On each crank of a laboratory shaker, a short upright pin carries the moving platform. Take the top of the crank's web as datum, z up.

The web is 8 mm steel with a 7 H7 hole through it. Nothing may stand out underneath, because a pulley's hub seats there. Above sits a 608 bearing (bore 8 mm, 7 mm wide, inner ring 12.5 mm across) whose underside must lie at z 3.5. An M4 × 8 screw with a 12 mm washer, 1 mm thick, clamps the inner ring from above.

The bearing brings up to 90 N sideways at z 7, 60 N down and 30 N of lift. The sideways load keeps its direction relative to the pin. The pin must never work loose or turn in the web. It runs indoors, dry, at up to 200 rpm, and we build 9,000 a year.

Three diameters on one axis make this a turned part, and free-cutting steel suits a small piece with a tapped hole. Blackening protects it without adding thickness to the fits.

The stub is 7.035 mm across, a firm press in the 7 H7 hole, and 7.5 mm long, so it ends 0.5 mm short of the web's underside. At its root the bending stress is only 90 × 7 / 34 = 19 MPa.

Above it a 9.98 mm neck, 3.5 mm high, sets the bearing's height. Its shoulder touches the inner ring only. The journal is 7.99 mm, an easy fit, which is enough because the load doesn't turn relative to the pin. It stops 0.3 mm below the ring's top, so the washer clamps the ring and not the pin.

The M4 thread is 8 mm deep. Its pilot hole keeps its full width to just above the stub. Only the drill's point, about 1 mm long, enters the stub, by some 0.9 mm, and the rest stays solid for the press fit.

The part in CadQuery (millimetres):

```python
"""Crank pin."""

import cadquery as cq

DRIVE_Z = 75
BORE = 8
RACE_W = 7
TOP_BORE = 10
JOURNAL_D = BORE - 0.01
NECK_D = TOP_BORE - 0.02
LEAD_IN = 0.3
STUB_D, STUB_L, END_GAP, TAP_DEPTH = 7, 7.5, 0.3, 8
STUB_FIT = 0.035
WEIGHT_Z = 56.5
WEIGHT_T = 8
PIN_NECK = DRIVE_Z - RACE_W - (WEIGHT_Z + WEIGHT_T)
neck = PIN_NECK

end = neck + RACE_W - END_GAP

result = (
    cq.Workplane("XY", origin=(0, 0, -STUB_L))
    .circle((STUB_D + STUB_FIT) / 2)
    .extrude(STUB_L)
    .faces(">Z")
    .workplane()
    .circle(NECK_D / 2)
    .extrude(neck)
    .faces(">Z")
    .workplane()
    .circle(JOURNAL_D / 2)
    .extrude(end - neck)
    .faces("<Z or >Z")
    .edges()
    .chamfer(LEAD_IN)
    .faces(">Z")
    .workplane()
    .cboreHole(2 * 1.65, 2 * 2, TAP_DEPTH, TAP_DEPTH + 2.1)
)
```
